The rear half of a toy robot's head closes round the neck and holds the loudspeaker. The datum is the neck's base on the head's axis, in the seam plane. The neck is 13.4 mm across with a rubber ring, and a 17 mm flange begins 3.8 mm up. A lug on the neck, 5 mm wide, 4.05 to 5.15 mm up and reaching 11 mm back, must limit the head's turn to 30 degrees each way. The front half is 26 mm wide at its rounded base edge and 43 mm at 23 mm up, and its skin ends 45 mm up. A fluted crest, 23 mm wide and 1.9 mm proud, runs on across the seam and reaches 47 mm up. The front half's screw posts, with 4.2 mm spigots 0.8 mm long, stand at X 0, 39 mm up, and X ±12.5, 8 mm up. They take 2.3 x 8 mm tapping screws with 4.4 mm heads. The speaker is 27 mm across with a 2 mm rim, centred 21.3 mm up, its rim 11 to 13 mm behind the seam. Ear discs of 17 mm sit crosswise 20.5 mm up. We build 100,000 a year.

It is a deep visible shell with many inner features, all reachable from the seam, so I mould it in white ABS with 1.5 mm walls and let the seam be the parting. A solid crest would be 3.4 mm thick and 2.6 mm under its flute, and would sink where it shows. So I core it from the seam side, 1.9 mm deep and 1.1 mm under the flute, which leaves 1.5 mm.

A thick collar forms half of a 13.6 mm bore. The neck turns in it and squeezes its ring, and the flange above keeps the head on. Two ribs start 7.7 mm either side of the middle: there the 5 mm lug meets them at 30 degrees.

Four stepped ribs take the speaker's rim in a 27.1 mm seat, and glue holds it. Behind it are four slots 1.4 mm high and 14 to 16 mm long, which let sound out but no finger in. Three 7 mm bosses have 4.35 mm sockets for the spigots and sunk wells for the screw heads, so all screws enter from behind. Half bores at the sides take the ear discs.

CAD program (build123d, mm):

```python
"""Helmet back. Y is the height above the robot's floor, so the neck's base is at Y = 215. The seam is at Z = 0, and this half lies behind it, toward -Z."""

import math
from bisect import bisect
from functools import cache
from itertools import accumulate
from typing import NamedTuple
from build123d import *

class Skin(NamedTuple):
    """A sculpted body, parted at Z = 0. rows: (place, from, to, height above, height below). shapes: the corners of the
    section above and below, as shares of width and height. start, end: (depth, in from, in to, down) rounds that end."""

    rows: tuple
    shapes: tuple
    start: tuple
    end: tuple
    blend: float = 0
    along: str = "Y"


def both(*half):
    """An outline that is symmetric about X = 0, from its right half."""
    return (*half, *((-p[0], *p[1:]) for p in reversed(half) if p[0]))


def polar(r, angle, about=(0, 0)):
    return about[0] + r * math.cos(math.radians(angle)), about[1] + r * math.sin(math.radians(angle))


def tan(angle):
    return math.tan(math.radians(angle))


WALL = 1.5
SKIN_DRAFT = 2
END_DRAFT = 1.2
RIB_DRAFT = 0.75
DEEP = 32  # further from the parting than any wall
ROUND = ((0, 0.41), (0.29, 1), (0.71, 1), (1, 0.41))
OVAL = ((0, 0.52), (0.23, 1), (0.77, 1), (1, 0.52))
CLEAR_D = 2.5
WELL_D = 4.8
POST_D = 4.8
BOSS_D = 7
SOCKET_D = 4.35
SPIGOT, SEAT = 0.8, 2.3
COLLAR = 3.6
HELMET = Skin(((215, -14.5, 14.5, 21.5, 13.5), (221, -18, 18, 23, 18), (229, -20.4, 20.4, 24, 21.3), (238, -21.4, 21.4, 24, 22.5), (247, -21.3, 21.3, 23, 22), (260.1, -21, 21, 22, 21.5)),
              (OVAL, ROUND), (2, 1.5, 1.5, 1.5), (14, 13.5, 13.5, 15))
CREST_BACK = both((6, 247, 1), (11.3, 257, 1), (11.3, 264))
CREST_HIGH, CREST_FLUTE = 1.9, both((3.5, 258.6), (5, 264))
EAR_Y = 235.5
EAR_X = 22.5
EAR_D = 17
HELMET_SCREWS = ((0, 254), (-12.5, 223), (12.5, 223))
NECK_Y = 215
NECK_D = 13.4
NECK_TURN = 30
NECK_LUG, NECK_LUG_R, NECK_STOP = 5, 11, 1.8
SPEAKER_D, SPEAKER_Y, SPEAKER_Z = 27, 236.3, -13
SPEAKER_SLOTS = ((231, 7), (234.5, 8), (238, 8), (241.5, 7))  # height and half length


def eased(rows, column, place):
    """The value of a column at a place, on a smooth curve through the rows that never overshoots them."""
    xs, ys = [r[0] for r in rows], [r[column] for r in rows]
    rates = [(d - c) / (b - a) for a, b, c, d in zip(xs, xs[1:], ys, ys[1:])]
    slopes = [rates[0], *(2 * p * q / (p + q) if p * q > 0 else 0 for p, q in zip(rates, rates[1:])), rates[-1]]
    if not xs[0] < place < xs[-1]:
        k = 0 if place <= xs[0] else -1
        return ys[k] + slopes[k] * (place - xs[k])
    k = bisect(xs, place) - 1
    h = xs[k + 1] - xs[k]
    t = (place - xs[k]) / h
    return (1 + 2 * t) * (1 - t) ** 2 * ys[k] + t * (1 - t) ** 2 * h * slopes[k] + t * t * (3 - 2 * t) * ys[k + 1] + t * t * (t - 1) * h * slopes[k + 1]


def stations(skin, side, inset):
    """(place, from, to, height) of the sections of a skin that is set in by inset: close together where it bends."""
    first, last, tip = skin.rows[0][0] + inset, skin.rows[-1][0] - inset, math.radians(20)
    ends = [[max(v - inset, 0.45 * v) if v > 0.5 else v for v in end] for end in (skin.start, skin.end)]
    fine = []
    for k in range(601):
        place = first + (last - first) * (1 - math.cos(math.pi * k / 600)) / 2
        row = [place]
        for i, (column, way) in enumerate(((1, 1), (2, -1), (3 if side > 0 else 4, -1))):
            slope = (eased(skin.rows, column, place + 1.5) - eased(skin.rows, column, place - 1.5)) / 3
            cut = inset * math.hypot(1, slope)
            for end, run in zip(ends, (place - first, last - place)):
                if run < end[0]:
                    cut += end[i + 1] * (1 - math.sqrt(1 - (math.cos(tip) * (1 - run / end[0])) ** 2)) / (1 - math.sin(tip))
            row.append(eased(skin.rows, column, place) + way * cut)
        fine.append(row)
    steps = [math.hypot(b[0] - a[0], max(abs(v - u) for u, v in zip(a[1:], b[1:]))) for a, b in zip(fine, fine[1:])]
    ways = [[math.atan2(v - u, b[0] - a[0]) for u, v in zip(a[1:], b[1:])] for a, b in zip(fine, fine[1:])]
    bends = [0, *(max(abs(v - u) for u, v in zip(a, b)) for a, b in zip(ways, ways[1:]))]
    run = [0, *accumulate(step + 11 * bend for step, bend in zip(steps, bends))]
    count = min(max(round(run[-1] / 3.5), 12), 36)
    return [fine[min(bisect(run, run[-1] * k / count - 1e-9), 600)] for k in range(count + 1)]


@cache
def body(skin, side, inset=0):
    """The half of a skin on that side of the parting, drafted all round. It runs on a little past the parting."""
    rows, past, sections = stations(skin, side, inset), 1.5 + inset / 4, []
    for place, a, b, high in rows:
        shares = ((0, -past / high), *skin.shapes[side < 0], (1, -past / high))
        corners = [Vector(a + u * (b - a) + (1 - 2 * u) * w * high * tan(SKIN_DRAFT), w * high) for u, w in shares]
        poles = [corners[0]]
        for p, q in zip(corners, corners[1:]):
            if skin.blend:
                near = 0.33 * math.tanh(2 * skin.blend / (q - p).length / 0.33)
                poles += [p + (q - p) * near, q + (p - q) * near]
            poles.append(q)
        lean = tan(END_DRAFT) * (1 - 2 * (place - rows[0][0]) / (rows[-1][0] - rows[0][0])) ** 3
        points = [(p.X, place + lean * p.Y, side * p.Y) if skin.along == "Y" else (place + lean * p.Y, p.X, side * p.Y) for p in poles]
        knots = [0, 0, *range(len(points) - 1), len(points) - 2, len(points) - 2]
        sections.append(Wire([Edge.make_bspline(points, knots, 2), Edge.make_line(points[-1], points[0])]))
    return Solid.make_loft(sections)


def outline(points, z=0, grow=0, radius=0):
    """A closed wire through corners (x, y) or (x, y, radius), grown all round by grow."""
    turn = math.copysign(1, sum(p[0] * q[1] - q[0] * p[1] for p, q in zip(points, (*points[1:], points[0]))))
    marks = []
    for before, here, after in zip((points[-1], *points), points, (*points[1:], points[0])):
        corner = Vector(here[0], here[1], z)
        u, v = (corner - Vector(before[0], before[1], z)).normalized(), (Vector(after[0], after[1], z) - corner).normalized()
        bend = math.atan2(u.cross(v).Z, u.dot(v))
        out = Vector(u.Y + v.Y, -u.X - v.X).normalized() * turn
        corner += out * (grow / math.cos(bend / 2))
        r, convex = here[2] if len(here) > 2 else radius, math.copysign(1, bend * turn)
        if r:
            r = max(r + grow * convex, 0.15)
            leg = r * abs(math.tan(bend / 2))
            marks.append((corner - u * leg, corner - out * (convex * r * (1 / math.cos(bend / 2) - 1)), corner + v * leg))
        else:
            marks.append((corner,))
    edges = []
    for mark, following in zip(marks, marks[1:] + marks[:1]):
        edges += [Edge.make_three_point_arc(*mark)] if len(mark) > 1 else []
        edges.append(Edge.make_line(mark[-1], following[0]))
    return Wire(edges)


def tiers(points, levels, radius=0):
    """An outline lofted through levels (z, grow)."""
    return Solid.make_loft([outline(points, z, grow, radius) for z, grow in levels], ruled=True)


def prism(points, z0, z1, taper=0, grow=0, radius=0):
    """An outline at z0, drawn out to z1; it grows that way by taper degrees."""
    if taper:
        return tiers(points, ((z0, grow), (z1, grow + abs(z1 - z0) * tan(taper))), radius)
    return Solid.extrude(Face(outline(points, z0, grow, radius)), (0, 0, z1 - z0))


def block(x0, x1, y0, y1, z0, z1, taper=0, grow=0, radius=0):
    return prism(((x0, y0), (x1, y0), (x1, y1), (x0, y1)), z0, z1, taper, grow, radius)


def turned(profile, at=Plane.XY, angle=360):
    """A profile (radius, z) revolved about a plane's z axis."""
    return at * Solid.revolve(Face(Wire.make_polygon([(r, 0, z) for r, z in profile])), angle, Axis.Z)


def post(at, z0, z1, d, taper=0):
    """A round post, d across at z0; it grows toward z1 by taper degrees."""
    return turned(((0, z0), (d / 2, z0), (d / 2 + abs(z1 - z0) * tan(taper), z1), (0, z1)), Plane((*at, 0)))


def lying(at, angle):
    """The plane of a turned feature whose axis lies in the parting."""
    return Plane((*at, 0), (0, 0, 1), (*polar(1, angle), 0))


def bar(at, angle, start, end, d):
    return turned(((0, start), (d / 2, start), (d / 2, end), (0, end)), lying(at, angle))


def rib(x0, x1, y0, y1, side, tip=-0.5):
    """A drafted rib that stands on the wall and ends at tip, measured from the parting."""
    return block(x0, x1, y0, y1, side * tip, side * DEEP, RIB_DRAFT)


def relief(skin, side, points, high):
    """A raised field of the skin."""
    top = max(row[3 if side > 0 else 4] for row in skin.rows) + high + 1
    return body(skin, side, -high) & prism(points, side * top, -side * 0.5, RIB_DRAFT, -0.1)


def hollow(rooms, ribs, side):
    """Takes the room out of the shell in hand, leaves its ribs and bosses standing, and trims it at the parting."""
    room = rooms[0].fuse(*rooms[1:]) if rooms[1:] else rooms[0]
    add(room.cut(*ribs) if ribs else room, mode=Mode.SUBTRACT, clean=False)
    add(block(-300, 300, -300, 300, 0, -side * DEEP), mode=Mode.SUBTRACT, clean=False)


def posts(places, side, tip=-0.5, d=POST_D):
    return [post(at, side * tip, side * DEEP, d, RIB_DRAFT) for at in places]


def bosses(places, side, tip=-0.5):
    return posts(places, side, tip, BOSS_D)


def wells(places, side, face=0):
    """Socket, screw hole and the well for the head, in bosses that begin at face."""
    shape = ((0, -0.2), (SOCKET_D / 2, -0.2), (SOCKET_D / 2, SPIGOT + 0.1), (CLEAR_D / 2, SPIGOT + 0.1), (CLEAR_D / 2, SEAT), (WELL_D / 2, SEAT), (WELL_D / 2 + DEEP * tan(RIB_DRAFT), DEEP), (0, DEEP))
    return [turned([(r, side * (face + z)) for r, z in shape], Plane((*at, 0))) for at in places]


def helmet_openings(grow=0):
    """Bores for the neck and the ears."""
    neck = bar((0, NECK_Y), 90, -2, COLLAR + 0.6, NECK_D + 0.2 + 2 * grow)
    return [neck, *(bar((0, EAR_Y), angle, 16.5, EAR_X + 2, EAR_D + 0.1 + 2 * grow) for angle in (0, 180))]


def helmet_body(side, crest):
    """The skin with its fluted crest and the rings round the ears."""
    add(body(HELMET, side))
    add(relief(HELMET, side, crest, CREST_HIGH), clean=False)
    add(prism(CREST_FLUTE, -side, side * DEEP) - body(HELMET, side, 0.8 - CREST_HIGH), mode=Mode.SUBTRACT, clean=False)
    ring = ((0, 14), (10.9, 14), (10.5, EAR_X - 1.2), (9.7, EAR_X - 0.3), (7, EAR_X), (0, EAR_X))
    add([turned(ring, lying((0, EAR_Y), angle)) for angle in (0, 180)], clean=False)


def neck_collar(side):
    return rib(-9.3, 9.3, NECK_Y - 2, NECK_Y + COLLAR - 0.05, side)


# The lug on the neck meets a rib at each end of the turn
stop = polar(NECK_LUG_R, 90 - NECK_TURN)[0] + polar(NECK_LUG / 2, NECK_TURN)[0] + 0.05
stops = [rib(*sorted((s * stop, s * (stop + NECK_STOP))), NECK_Y + 2, NECK_Y + COLLAR + 1.9, -1, 7) for s in (1, -1)]
# Four stepped ribs seat the speaker's rim
seats = [rib(*sorted((s * 10.5, s * 23)), y - 0.5, y + 0.5, -1, -SPEAKER_Z - 2.5) for s in (1, -1) for y in (SPEAKER_Y - 3.5, SPEAKER_Y + 3.5)]
# The crest is cored from the seam side, less deeply under its flute, so that its wall is as thick as the rest
crest_core = body(HELMET, -1, WALL - CREST_HIGH) & prism(CREST_BACK, -DEEP, 1, RIB_DRAFT, -WALL - 0.2)
flute_floor = prism(CREST_FLUTE, 1, -DEEP, RIB_DRAFT, WALL).cut(body(HELMET, -1, WALL + 0.8 - CREST_HIGH))
with BuildPart() as part:
    helmet_body(-1, CREST_BACK)
    hollow([body(HELMET, -1, WALL), crest_core], [neck_collar(-1), *stops, *seats, *bosses(HELMET_SCREWS, -1), flute_floor], -1)
    add(post((0, SPEAKER_Y), SPEAKER_Z, SPEAKER_Z + 3, SPEAKER_D + 0.1, 1), mode=Mode.SUBTRACT, clean=False)
    slots = [block(-half, half, y - 0.7, y + 0.7, -15, -DEEP, radius=0.6) for y, half in SPEAKER_SLOTS]
    add([*helmet_openings(), *wells(HELMET_SCREWS, -1), *slots], mode=Mode.SUBTRACT, clean=False)

result = part.part
```
